- Drives the slewing joint's centre gear from a servomotor.
- Datum: the motor's spigot face, measured along the shaft.
- Shaft: 32 mm, 54 long, with a 10 x 8 x 45 key from 4.5 to 49.5.
- Mate: 108 teeth of module 2.5, from 37 to 63, with its axis 165 away. Each tooth is 0.05 thinner than nominal.
- Motor and reducer each have 0.15 of play in their spigots, which can shift that distance.
- The pinion passes through a 68 mm hole with the motor.
- Torque 30 N m steady, 75 peak, both ways; 4,060 rpm; in oil.
- The maker can hob and harden, but has to send gears out for tooth grinding.
- 100 needed a year.

An axis distance of 165 at module 2.5 gives 132 teeth in all, so this gear has 24. Its 65 mm tip circle passes the 68 hole.

At peak the teeth carry 75 / 0.03 = 2.5 kN. They overlap the mate by 23 mm, which gives a root stress near 120 MPa, easy for 16MnCr5. The pitch line runs at 12.8 m/s, so the flanks are ground outside after hardening. The teeth are 0.15 thin, which makes 0.20 of backlash and keeps the mesh free when the spigots sit off centre.

The shaft ends before the mating gear does. So the teeth, 30 wide, stand at the far end of a 52 mm hub, and the bore is 59 long. It is 0.022 tight, and the pinion is slid on warm to 1 mm from the motor's face. From the keyway's corners to the tooth roots 6.9 mm remains.

The part in build123d (millimetres):

```python
"""A1 pinion. z = 0 is its toothed end, 60 from the motor's spigot face, and z runs toward the motor."""

import math
from collections import namedtuple
from build123d import *

Z = Vector(0, 0, 1)
Round = namedtuple("Round", "start outside inside", defaults=((),))
Teeth = namedtuple("Teeth", "module count start end thinned", defaults=[0.05])
Key = namedtuple("Key", "width height length sunk")
Motor = namedtuple("Motor", "side length flange spigot circle screw shaft reach key bearing")
LEAD_IN = 0.5
SNUG = 0.011


def polar(radius, angle):
    return radius * math.cos(math.radians(angle)), radius * math.sin(math.radians(angle))


def spaced(count, first=0):
    return tuple(first + 360 * k / count for k in range(count))


def tip(teeth):
    return teeth.module * (teeth.count + 2)


KEY_10 = Key(10, 8, 45, 5)
MAIN_MOTOR = Motor(side=190, length=270, flange=18, spigot=180, circle=215, screw=12, shaft=32, reach=58, key=KEY_10, bearing=(35, 72, 17))
A1_PINION = Teeth(2.5, 24, 0, 30, 0.15)
A1_PINION_BLANK = Round(0, [(tip(A1_PINION), 30), (52, 59)], [(MAIN_MOTOR.shaft - 2 * SNUG, 59)])  # keyed, and slid on warm until it is 1 clear of the motor's face


def outline(points, plane=Plane.XY):
    return plane * Face(Wire.make_polygon([(*p, 0) for p in points]))


def half_section(points):
    """(radius, z) points as a face to revolve about z."""
    return outline(points, Plane.XZ)


def spun(points, plane=Plane.XY):
    return plane.location * Solid.revolve(half_section(points), 360, Axis.Z)


def wall_line(start, steps, side):
    """The outer (side 1) or inner (side -1) line of a turned shape, with a lead-in on each edge."""
    corners = []
    for k, (d, end, *_) in enumerate(steps):
        r, begin = d / 2, steps[k - 1][1] if k else start
        for z, way, other in ((begin, 1, k - 1), (end, -1, k + 1)):
            drop = side * (r - steps[other][0] / 2) if 0 <= other < len(steps) else 9
            groove = 0 < other < len(steps) - 1 and side * (steps[other - way][0] - steps[other][0]) > 0
            edge = [(r - side * LEAD_IN, z), (r, z + way * LEAD_IN)][::way]
            corners += edge if r and drop > 1.5 * LEAD_IN and not groove else [(r, z)]
    return [p for k, p in enumerate(corners) if not k or p != corners[k - 1]]


def turned(shape):
    """The half section of a Round."""
    inside = wall_line(shape.start, shape.inside or [(0, shape.outside[-1][1])], -1)
    return half_section(wall_line(shape.start, shape.outside, 1) + inside[::-1])


def pilot_drill(cut):
    """Diameter and depth of the drill that goes ahead of a tap or a reamer."""
    if cut.kind == "tap":
        d = cut.d - cut.pitch
        return (round(d + 0.01, 1) if d < 13 else round(2 * d) / 2), cut.depth + (3 if d <= 25 else 2) * cut.pitch
    if cut.kind == "ream":
        return cut.d - (0.2 if cut.d <= 13 else 0.5), cut.depth + 1
    return cut.d, cut.depth


def machine(cuts):
    """Takes the holes and seats out of the piece that is being built."""
    for kind in ("spot", "pocket", "seat", "ream", "drill", "tap"):
        tools = []
        for cut in (c for c in cuts if c.kind == kind):
            r, (d, depth) = cut.d / 2, pilot_drill(cut)
            points = [(0, 0), (r + cut.sink, 0)] + [(r, -cut.sink)] * bool(cut.sink)
            points += [(r, -cut.depth)] + [(d / 2, -cut.depth), (d / 2, -depth)] * (kind in ("tap", "ream"))
            point = 0.3 * d if kind in ("drill", "tap", "ream") and d <= 25 else 0
            tools.append(spun(points + [(0, -depth - point)], Plane(cut.at, z_dir=cut.out)))
        if tools:
            add(tools, mode=Mode.SUBTRACT)


def keyway_top(key, bore):
    return bore / 2 - key.sunk + key.height + 0.3


def keyway(key, bore, start, end):
    return Solid.make_box(keyway_top(key, bore), key.width, end - start, Plane((0, -key.width / 2, start)))


def half_tooth(module, count, radius, thinned):
    """Half the angle that a 20 degree involute tooth fills at this radius."""
    involute = lambda a: math.tan(a) - a
    base = module * count / 2 * math.cos(math.radians(20))
    return math.degrees((math.pi / 2 - thinned / module) / count + involute(math.radians(20)) - involute(math.acos(min(base / radius, 1))))


def tooth_gaps(teeth):
    """What the hob takes out; a tooth stands on +x."""
    module, pitch = teeth.module, teeth.module * teeth.count / 2
    root, land = pitch - 1.25 * module, module * (math.pi / 4 - 1.25 * math.tan(math.radians(20))) + teeth.thinned / 2
    fillet = [(r, math.degrees(math.acos(root / r) + (land - math.sqrt(r * r - root * root)) / pitch)) for r in (root, root + 0.2 * module)]
    involute = [(r, 180 / teeth.count - half_tooth(module, teeth.count, r, teeth.thinned)) for r in (pitch + f * module for f in (-0.65, -0.25, 0.2, 0.65, 1.1))]
    flanks = [[Vector(polar(r, s * angle)) for r, angle in fillet + involute] for s in (1, -1)]
    edges = [edge for f in flanks for edge in (Edge.make_line(*f[:2]), Edge.make_spline(f[1:]))] + [Edge.make_line(flanks[0][k], flanks[1][k]) for k in (0, -1)]
    gap = Solid.extrude(Plane.XY.offset(teeth.start) * Face(Wire(edges)), Z * (teeth.end - teeth.start))
    return [gap.rotate(Axis.Z, a) for a in spaced(teeth.count, 180 / teeth.count)]


blank = A1_PINION_BLANK
teeth = A1_PINION
key = KEY_10
cuts = ()

with BuildPart() as gear:
    revolve(turned(blank), Axis.Z)
    add(tooth_gaps(teeth), mode=Mode.SUBTRACT)
    if key:
        add(keyway(key, blank.inside[0][0], blank.start, blank.inside[0][1]), mode=Mode.SUBTRACT)
    machine(cuts)

result = gear.part
```
